This cover closes a micro servo over its gears, mounts it and stops its output shaft. Datum: centre of the lower face, Z up, mm. 100,000 a year.

- Case below: 22.77 × 11.77, with lips 0.3 × 0.6 on the walls' inner half.
- Four 1.2 thread-forming screws at X ±10, Y ±4.5 reach Z 3.1.
- Vehicle: rim at Z 0.8, two 1.7 screws 28.4 apart, walls 34 apart.
- Output, X 5.6: gear 8.86 across up to Z 6.75, collar 4.9 to Z 7.55, then a 3.9 journal. A 130° lug, radius 4.4, Z 6.75 to 7.5, points to +X at centre. Stop it at ±90° against 160 N·mm. Journal load 45 N.
- Fixed pin, X 0: 1 across, top at Z 8. Gear on it: 8.98 to Z 2.45, 3.62 to Z 6.85. Load 35 N.
- Motor pinion, X −5.7, ends at Z 0.1 and must not climb.
- Steering arm: above Z 9.

This piece holds two shafts, so their bearings and the seam's rebates belong in one moulding. Glass-filled nylon suits it, with a 0.9 mm roof. The mould parts at the ears' underside.

Only the output gear and the pin with its pinion need height. A turret of 11.4 mm and a boss of 5.6 mm rise over them, and the rest of the roof stays low. The turret's 3.93 mm hole guides the journal, and a ring round it lengthens the bearing to Z 8.8, still under the arm. The pin's seat is blind, 1.00 mm across, and a dome thickens the roof over it.

The stop is a 50° block on the turret's −X side: 360 − 130 − 50 leaves 180° of travel. It overlaps the lug by 0.5 × 1.75 mm, which means about 52 MPa at 160 N·mm. A blind hole from outside thins the roof over it.

A post ends 0.2 mm above the motor pinion and keeps it down. The ears carry 2.0 mm holes and span 32.6 mm.

CAD program (CadQuery, mm):

```python
"""Top cover."""

import math
import cadquery as cq

CASE_LENGTH, CASE_WIDTH, CORNER_R = 23.0, 12.0, 0.7
LOWER_SEAM_Z, UPPER_SEAM_Z, TOP_Z, TURRET_Z = 3.5, 16.5, 21.5, 25.0
EDGE_R, SEAM_BREAK = 0.4, 0.1
DRAFT, COVER_DRAFT = 0.5, 1.5
WALL, ROOF, INSIDE_R, ROOM_CORNER_R = 0.8, 0.9, 0.3, 0.5
LIP_WIDTH, LIP_HEIGHT, LIP_PLAY, LIP_END = 0.3, 0.6, 0.1, 0.5  # stepped lips at both seams
LOCATING_PLAY = 0.02  # beside the upper lips, which set the top cover's two bearings over the deck's
LEAD_IN = 0.15  # chamfer of bores and shaft ends
MIDDLE_HEIGHT = UPPER_SEAM_Z - LOWER_SEAM_Z
MIDDLE_TAPER = 2 * MIDDLE_HEIGHT * math.tan(math.radians(DRAFT))
DECK_LENGTH, DECK_WIDTH = CASE_LENGTH - MIDDLE_TAPER, CASE_WIDTH - MIDDLE_TAPER
DECK_Z = 14.3  # sunk under the upper seam, to give the gears their width
OUTPUT_X, GEAR_CENTRES = 5.6, 5.6
MOTOR_CENTRES = 5.7
IDLER_X = OUTPUT_X - GEAR_CENTRES
MOTOR_X = IDLER_X - MOTOR_CENTRES
SCREW_X, SCREW_Y = 10.0, 4.5
SCREW_CLEAR_D, SCREW_PILOT_D, POST_R, UPPER_POST_R = 1.3, 1.0, 1.5, 1.3
EAR_Z, EAR_THICKNESS, EAR_SPAN, EAR_ROOT_WIDTH, EAR_TIP_WIDTH = 17.3, 1.5, 32.6, 9.4, 8.5
EAR_CORNER_R, EAR_EDGE_R, EAR_ROOT_R, EAR_PAD_X, EAR_PAD_HEIGHT = 0.7, 0.2, 0.5, 13.1, 0.1
EAR_HOLE_D, EAR_HOLE_PITCH = 2.0, 28.4  # the 9 g class's two-screw mount
TURRET_D, BOSS_D, TURRET_EDGE_R, TURRET_ROOT_R = 11.4, 5.6, 0.35, 0.45
BLEND_SINK, BLEND_RUN_OUT = 0.05, 30  # how the root fillets enter the turret, and fade at the cover's edges
RING_D, RING_HEIGHT, DOME_X, DOME_D, DOME_HEIGHT = 5.6, 0.3, -0.4, 2.4, 0.3
CORING_X, CORING_D = 1.8, 1.6
CORING_DEPTH = 0.8  # cores out the stop
TURRET_BORE_D, BOSS_BORE_D, STOP_Z = 9.6, 4.2, 23.5
CEILING_Z = TURRET_Z - WALL
STOP_ANGLE = 50
STOP_INNER_R = 2.65
KEEPER_D, KEEPER_GAP = 1.6, 0.2  # post that keeps the motor's pinion on its shaft
END_PLAY = 0.15
RUNNING_PLAY = 0.03  # bores and seats are moulded on ground core pins
PINION_Z = DECK_Z
PINION_LENGTH = 2.3
JOURNAL_D = 3.9
PIN_D = 1.0
PIN_Z = 12.0
PIN_LENGTH = 12.5
PIN_PAD_D = 2.2


def level(height):
    return cq.Workplane("XY", origin=(0, 0, height))


def from_below(height):
    """A workplane that faces down, for holes that are drilled upward."""
    return cq.Workplane(cq.Plane((0, 0, height), (1, 0, 0), (0, 0, -1)))


def symmetric(quarter):
    """A closed outline from its corners in the first quadrant, listed counterclockwise."""
    half = quarter + [(-x, y) for x, y in reversed(quarter)]
    points = half + [(-x, -y) for x, y in half]
    return cq.Sketch().polygon(points + points[:1])


def sector(inner_r, outer_r, angle, height):
    """A piece of a ring, symmetric about +X."""
    c, s = math.cos(math.radians(angle / 2)), math.sin(math.radians(angle / 2))
    return (
        cq.Workplane("XY")
        .moveTo(inner_r * c, -inner_r * s)
        .lineTo(outer_r * c, -outer_r * s)
        .threePointArc((outer_r, 0), (outer_r * c, outer_r * s))
        .lineTo(inner_r * c, inner_r * s)
        .threePointArc((inner_r, 0), (inner_r * c, -inner_r * s))
        .close()
        .extrude(height)
    )


def drafted(outline, height):
    """The room that a core of this outline leaves: it narrows upward, and its ceiling is rounded."""
    return level(0).placeSketch(outline).extrude(height, taper=DRAFT).faces(">Z").edges().fillet(INSIDE_R)


def round_room(diameter, height):
    return drafted(cq.Sketch().circle(diameter / 2), height)


def room_outline(length, width, post_r):
    """The inside of the case's walls, less a post in each corner."""
    post_x, post_y = SCREW_X - post_r, SCREW_Y - post_r
    at_posts = cq.selectors.BoxSelector((-SCREW_X, -SCREW_Y, -1), (SCREW_X, SCREW_Y, 1))
    return (
        symmetric([(length / 2 - WALL, post_y), (post_x, post_y), (post_x, width / 2 - WALL)])
        .vertices(-at_posts)
        .fillet(ROOM_CORNER_R)
        .reset()
        .vertices(at_posts)
        .fillet(post_r)
        .reset()
    )


def tower(diameter):
    """The turret or the boss, standing on the top cover's flat."""
    return (
        level(-ROOF)
        .circle(diameter / 2)
        .extrude(TURRET_Z - TOP_Z + ROOF, taper=DRAFT)
        .faces(">Z")
        .edges()
        .fillet(TURRET_EDGE_R)
    )


def tower_blend(x, diameter):
    """The fillet round the foot of turret or boss."""
    foot = x + diameter / 2 - BLEND_SINK
    sag = TURRET_ROOT_R * (1 - math.sqrt(0.5))
    return (
        cq.Workplane("XZ")
        .moveTo(x, 0)
        .lineTo(foot + TURRET_ROOT_R, 0)
        .threePointArc((foot + sag, sag), (foot, TURRET_ROOT_R))
        .lineTo(x, TURRET_ROOT_R)
        .close()
        .revolve(360, (x, 0), (x, 1))
    )


def tower_blends():
    """The fillets round the feet of turret and boss, which run out toward the cover's edges."""
    run_out = (
        level(0)
        .rect(DECK_LENGTH - 2 * EDGE_R - SEAM_BREAK, DECK_WIDTH - 2 * EDGE_R - SEAM_BREAK)
        .extrude(2 * TURRET_ROOT_R, taper=BLEND_RUN_OUT)
    )
    return tower_blend(OUTPUT_X, TURRET_D).union(tower_blend(IDLER_X, BOSS_D)).intersect(run_out)


def ears():
    """Both mounting ears as one bar, each with a raised pad under its screw head."""
    # Their edges blend into the end walls
    root_x = DECK_LENGTH / 2 - BLEND_SINK
    slope = (EAR_ROOT_WIDTH - EAR_TIP_WIDTH) / 2 / (EAR_SPAN / 2 - DECK_LENGTH / 2 + WALL)
    root_y = EAR_TIP_WIDTH / 2 + slope * (EAR_SPAN / 2 - root_x)
    at_roots = cq.selectors.BoxSelector(
        (-DECK_LENGTH / 2, -EAR_ROOT_WIDTH / 2, -1), (DECK_LENGTH / 2, EAR_ROOT_WIDTH / 2, 1)
    )
    plan = (
        symmetric(
            [
                (EAR_SPAN / 2, EAR_TIP_WIDTH / 2),
                (root_x, root_y),
                (root_x, (DECK_WIDTH - CORNER_R - EAR_ROOT_R) / 2),
            ]
        )
        .vertices(">X or <X")
        .fillet(EAR_CORNER_R)
        .reset()
        .vertices(at_roots)
        .fillet(EAR_ROOT_R)
        .reset()
    )
    between_pads = level(EAR_THICKNESS).box(
        2 * EAR_PAD_X, CASE_WIDTH, EAR_THICKNESS, centered=(True, True, False)
    )
    return (
        level(0)
        .placeSketch(plan)
        .extrude(EAR_THICKNESS + EAR_PAD_HEIGHT, taper=COVER_DRAFT)
        .faces(">Z")
        .edges()
        .fillet(EAR_EDGE_R)
        .cut(between_pads)
        .copyWorkplane(level(EAR_THICKNESS + EAR_PAD_HEIGHT))
        .pushPoints([(-EAR_HOLE_PITCH / 2, 0), (EAR_HOLE_PITCH / 2, 0)])
        .hole(EAR_HOLE_D)
    )


ear, top, turret, ceiling, stop = (z - UPPER_SEAM_Z for z in (EAR_Z, TOP_Z, TURRET_Z, CEILING_Z, STOP_Z))
room = drafted(room_outline(DECK_LENGTH, DECK_WIDTH, UPPER_POST_R), top - ROOF)
shoulder = top - ROOF - INSIDE_R
turret_room = round_room(TURRET_BORE_D, ceiling - shoulder).translate((OUTPUT_X, 0, shoulder))
boss_room = round_room(BOSS_BORE_D, ceiling - shoulder).translate((IDLER_X, 0, shoulder))
stop_block = sector(STOP_INNER_R, TURRET_BORE_D / 2 + WALL / 4, STOP_ANGLE, ceiling - stop)

plan = cq.Sketch().rect(DECK_LENGTH, DECK_WIDTH).vertices().fillet(CORNER_R).reset()
cover = (
    level(ear)
    .placeSketch(plan)
    .extrude(top - ear, taper=DRAFT)
    .union(level(0).placeSketch(plan).extrude(ear))
    .faces(">Z")
    .edges()
    .fillet(EDGE_R)
    .faces("<Z")
    .edges()
    .chamfer(SEAM_BREAK)
)
cover = (
    cover.union(tower(TURRET_D).translate((OUTPUT_X, 0, top)))
    .union(tower(BOSS_D).translate((IDLER_X, 0, top)))
    .union(tower_blends().translate((0, 0, top)))
    .union(ears().translate((0, 0, ear)))
)

# Ring round the shaft, and dome over the idler pin
for x, diameter, height in ((OUTPUT_X, RING_D, RING_HEIGHT), (DOME_X, DOME_D, DOME_HEIGHT)):
    cover = cover.union(
        level(turret).center(x, 0).circle(diameter / 2).extrude(height).faces(">Z").edges().fillet(0.9 * height)
    )

# Rooms for the gears
cover = cover.cut(room).cut(turret_room).cut(boss_room)

# Stop for the output gear's lug, cored from outside
cover = (
    cover.union(stop_block.rotate((0, 0, 0), (0, 0, 1), 180).translate((OUTPUT_X, 0, stop)))
    .copyWorkplane(level(turret))
    .pushPoints([(CORING_X, 0)])
    .hole(CORING_D, CORING_DEPTH)
)

# Bearing of the output shaft, and upper seat of the idler pin, which has no play
cover = (
    cover.copyWorkplane(from_below(ceiling))
    .pushPoints([(OUTPUT_X, 0)])
    .cskHole(JOURNAL_D + RUNNING_PLAY, JOURNAL_D + 2 * LEAD_IN, 90, 2 * ROOF)
)
cover = (
    cover.union(level(stop).center(IDLER_X, 0).circle(PIN_PAD_D / 2).extrude(ceiling - stop))
    .copyWorkplane(from_below(stop))
    .pushPoints([(IDLER_X, 0)])
    .cskHole(PIN_D, PIN_D + 2 * LEAD_IN, 90, PIN_Z + PIN_LENGTH + END_PLAY - STOP_Z)
)

# Keeper over the motor's pinion
cover = cover.union(
    from_below(top - ROOF)
    .center(MOTOR_X, 0)
    .circle(KEEPER_D / 2)
    .extrude(TOP_Z - ROOF - (PINION_Z + PINION_LENGTH + KEEPER_GAP), taper=DRAFT)
)

# Seam and screw pilots
side = 2 * (SCREW_X - POST_R - LIP_END + LOCATING_PLAY)
end = 2 * (SCREW_Y - POST_R - LIP_END + LOCATING_PLAY)
lip_x, lip_y = (DECK_LENGTH + LIP_WIDTH) / 2 - WALL, (DECK_WIDTH + LIP_WIDTH) / 2 - WALL
rebates = (
    level(0)
    .pushPoints([(0, -lip_y), (0, lip_y)])
    .rect(side, LIP_WIDTH + 2 * LOCATING_PLAY)
    .pushPoints([(-lip_x, 0), (lip_x, 0)])
    .rect(LIP_WIDTH + 2 * LOCATING_PLAY, end)
    .extrude(LIP_HEIGHT + LIP_PLAY)
)
cover = (
    cover.cut(rebates)
    .copyWorkplane(from_below(0))
    .rarray(2 * SCREW_X, 2 * SCREW_Y, 2, 2)
    .cskHole(SCREW_PILOT_D, SCREW_CLEAR_D, 90, top - ROOF)
)

result = cover
```
